This cover closes the underside of a greenhouse robot against splashes and fingers, and comes off for service. Measured from the robot's middle at the frame's underside, M5 threads lie at x ±250 on cross members at y ±150 and ±330; floor wheels 200 mm in diameter and 45 wide turn at x ±190, y 0, 29.5 mm down, on arms from x 150 outwards, with screw heads from x 144, that move them 16 mm down and 13 up; drive rollers 130 mm in diameter turn at y ±451, 46 mm down, from x ±135 outwards, with 80 mm hubs from x ±125 that may shift 4.5 mm lengthwise. A short chain to guard runs at x 68 from y -451 to -248, its lower run 84.5 mm down, casters sweep as far as y -511, and nothing may hang lower than 96 mm; 50 a year.

The cover carries only its own weight but is lifted off overhead, so I use 1.52 mm aluminium, laser-cut, bent and powder-coated.

- **Body:** a hat section 472 mm wide and 760 long, its underside 89.5 mm below the frame. The flanges take eight screws in 6.5 mm holes.
- **Wheel openings:** 78 x 200 mm, for wheel and arm over the whole swing. With the wheel level, 16 mm stays open before and behind it, enough for fingers, so the robot must be switched off before anyone reaches under it.
- **Tongue:** 256 mm wide, running under the short chain to y -500, where it turns up 121 mm. It passes between the rollers, 7 mm from each. The chain runs 3.5 mm above its floor, so the chain's sag must be kept under 3 mm. The hubs clear its floor by 2 mm and its upright by 7.6 mm, or about 3 mm with the axle fully out. Both are tight; the casters leave little more room beyond the upright.
- **Lips:** the floor runs 18.5 mm past each end of the side walls, to 2.1 mm from the rollers, or 5.7 mm with the axles fully out, within the 6 mm usual for a nip guard. Lips of 13 mm would leave 6.5 to 10 mm, where a fingertip can be drawn in. A roller shifted 2.7 mm inwards would touch its lip, but lips that cleared the axles fully in would leave 7 mm with them fully out; so I ask the rail drive's designer to have the axles set only outwards from y ±451.

Two 12 mm holes let water drain.

CAD program (build123d, mm):

```python
"""Belly pan. z = 0 is its underside, 89.5 mm below the frame's."""

import math
from build123d import *

sheet, sheet_r = 1.52, 1.52  # covers, and their inside bend radius
plate = 9.53  # pads under the frame; their lower faces lie pad_z above the ground
clear = {3: 3.4, 4: 4.5, 5: 5.5, 6: 6.6, 8: 9, 10: 11}
pad_z = 120
frame_under = pad_z + plate
outer_cross_y = 330
inner_cross_y = 150
belly_w, belly_l, belly_z, belly_screw_x = 472, 760, 40, 250
tongue_w, tongue_y, tongue_h, belly_lip = 256, -500, 121, 18.5  # the tongue clears the hubs with the axle fully out
floor_d = 200
track = 380
Z = Vector(0, 0, 1)
HANG = (Align.CENTER, Align.CENTER, Align.MAX)


def on(point, way, x=None):
    """The place at point whose z axis runs along way."""
    return Plane(origin=point, x_dir=x, z_dir=way).location


def bent(points, t, r):
    """The section of a bent sheet: points are the corners of one skin, the metal lies to their left, r is the inside radius (or one for each bend)."""
    p = [Vector(*q) for q in points]
    ways = [(b - a).normalized() for a, b in zip(p, p[1:])]
    lefts = [Z.cross(u) for u in ways]
    edges = [Edge.make_line(q, q + n * t) for q, n in ((p[0], lefts[0]), (p[-1], lefts[-1]))]
    for depth in (0, t):
        last = p[0] + lefts[0] * depth
        for k, inside in enumerate(r if isinstance(r, list) else [r] * (len(p) - 2)):
            side = 1 if ways[k].cross(ways[k + 1]).Z > 0 else -1
            skin = inside + t if side > 0 else inside
            centre = p[k + 1] - ways[k] * skin * math.tan(math.radians(ways[k].get_angle(ways[k + 1])) / 2) + lefts[k] * skin * side
            arc = [centre - n.normalized() * (skin * side - depth) for n in (lefts[k], lefts[k] + lefts[k + 1], lefts[k + 1])]
            edges += [Edge.make_line(last, arc[0]), Edge.make_three_point_arc(*arc)]
            last = arc[2]
        edges.append(Edge.make_line(last, p[-1] + lefts[-1] * depth))
    return Face(Wire.combine(edges)[0])


def holes(d, depth, points, way=Z):
    """Holes from points on a face that looks along way."""
    with Locations(*[on(p, way) for p in points]):
        Cylinder(d / 2, depth, align=HANG, mode=Mode.SUBTRACT)


def block(xs, ys, zs, mode=Mode.ADD):
    """A box between limits."""
    with Locations((sum(xs) / 2, sum(ys) / 2, sum(zs) / 2)):
        Box(abs(xs[1] - xs[0]), abs(ys[1] - ys[0]), abs(zs[1] - zs[0]), mode=mode)


def both(half):
    return (-half, half)


half, h, lip = belly_w / 2, frame_under - belly_z - sheet, belly_screw_x + 14
with BuildPart() as piece:
    extrude(Plane.XZ * bent([(-lip, h), (-half, h), (-half, 0), (half, 0), (half, h), (lip, h)], sheet, sheet_r), amount=belly_l / 2, both=True)
    extrude(Plane.YZ * bent([(tongue_y, tongue_h), (tongue_y, 0), (-belly_l / 2, 0)], sheet, sheet_r), amount=tongue_w / 2, both=True)  # guards the short chain
    block(both(half - 6), both(belly_l / 2 + belly_lip), (0, sheet))  # keeps fingers out of the nip at the drive rollers, whose axles are set only outwards
    with BuildSketch():
        with GridLocations(track - 18, 0, 2, 1):  # floor wheels and their arms
            RectangleRounded(78, floor_d, 10)
        with GridLocations(0, 560, 1, 2):  # drains
            Circle(6)
    extrude(amount=sheet, mode=Mode.SUBTRACT)
    holes(clear[5] + 1, sheet, [(x, y, h + sheet) for x in both(belly_screw_x) for y in both(outer_cross_y) + both(inner_cross_y)])

result = piece.part
```
